- Holds a 25 g glass prism down in its seat inside a binocular, through knocks of 100 g. Nothing may touch the prism's sloping faces.
- Datum: the top of a cast post, 5 mm across, with an M2 tapped hole. The screw's head is 4 mm across.
- The prism's ridge carries a card pad, 4 x 8 mm. The pad's top is 1.25 mm below the datum, 13.9 mm from the screw.
- In line beyond the pad, the housing wall has a slot 1 mm high and over 1 mm deep. Its upper face is 0.58 mm above the datum and its end 26.5 mm from the screw. It is at least 6.7 mm wide at its mouth, and its end is rounded to 5 mm radius.
- The way between post and pad is 4.8 mm wide. It runs on past the screw to a round end 3.9 mm behind the screw's centre.
- Fitted by hand from the open end of the housing; stays in for life.
- 80,000 a year.

At 100 g the prism pulls with 25 N, so I aim for 30. A finger held only at the screw would lift and twist at its tip; a strap held at both ends is much stiffer for the same strip.

It is stamped from hard spring steel, 4.4 wide and 0.46 thick, and blackened. From the screw it slopes down at 7°, passes over the pad in a bow of 20 mm radius and rises into the slot. Only the bow touches the pad. The shape shown is the seated one; the press bends it further, so that it is sprung 0.5 mm at the ridge. At about 58 N/mm that gives roughly 30 N, to be tested, since force goes with the cube of thickness.

Bending reaches about 860 MPa at the edge of the screw head, which soft strip would not survive. Both ends are rounded, and the 2.2 mm hole clears the M2 screw.

The model, in CadQuery:

```python
"""Prism clamp."""

from math import cos, radians, sin
import cadquery as cq

OFFSET = 20.5
SEAT_WEB = 2
CLAMP_RISE = 22
PRISM_W, RIDGE = 20, 2
PRISM_H = (OFFSET + PRISM_W - RIDGE) / 2
PAD = (4, 8, 0.5)
CLAMP_W, CLAMP_T, CLAMP_HOLE = 4.4, 0.46, 2.2  # a bowed strap between a screw and a slot in the wall, 30 N on the ridge
CLAMP_FLAT, CLAMP_BEND, CLAMP_BOW, CLAMP_ANGLE, CLAMP_TONGUE = 2.4, 2, 20, 7, 10
CLAMP_SINE, CLAMP_DIP = sin(radians(CLAMP_ANGLE)), 1 - cos(radians(CLAMP_ANGLE))
CLAMP_DROP = CLAMP_RISE - SEAT_WEB / 2 - PRISM_H - PAD[2]
CLAMP_RUN = (CLAMP_DROP - (CLAMP_BEND + CLAMP_BOW + CLAMP_T) * CLAMP_DIP) / CLAMP_SINE

clamp = (
    cq.Workplane("XZ")
    # underside, from the screw to the tongue
    .moveTo(-CLAMP_W / 2 - 0.1, 0)
    .lineTo(CLAMP_FLAT, 0)
    .tangentArcPoint((CLAMP_BEND * CLAMP_SINE, -CLAMP_BEND * CLAMP_DIP))
    .polarLine(CLAMP_RUN, -CLAMP_ANGLE)
    .tangentArcPoint((2 * (CLAMP_BOW + CLAMP_T) * CLAMP_SINE, 0))
    .polarLine(CLAMP_TONGUE, CLAMP_ANGLE)
    # top, back to the screw
    .polarLine(CLAMP_T, 90 + CLAMP_ANGLE)
    .polarLine(CLAMP_TONGUE, 180 + CLAMP_ANGLE)
    .tangentArcPoint((-2 * CLAMP_BOW * CLAMP_SINE, 0))
    .polarLine(CLAMP_RUN, 180 - CLAMP_ANGLE)
    .tangentArcPoint((-(CLAMP_BEND + CLAMP_T) * CLAMP_SINE, (CLAMP_BEND + CLAMP_T) * CLAMP_DIP))
    .lineTo(-CLAMP_W / 2 - 0.1, CLAMP_T)
    .close()
    .extrude(CLAMP_W / 2, both=True)
)
# round the corners at both ends
clamp = clamp.edges().filter(lambda e: abs(e.Length() - CLAMP_T) < 0.001).fillet(CLAMP_W / 2 - 0.2)
clamp = clamp.cut(cq.Workplane("XY").circle(CLAMP_HOLE / 2).extrude(2 * CLAMP_T, both=True))

result = clamp
```
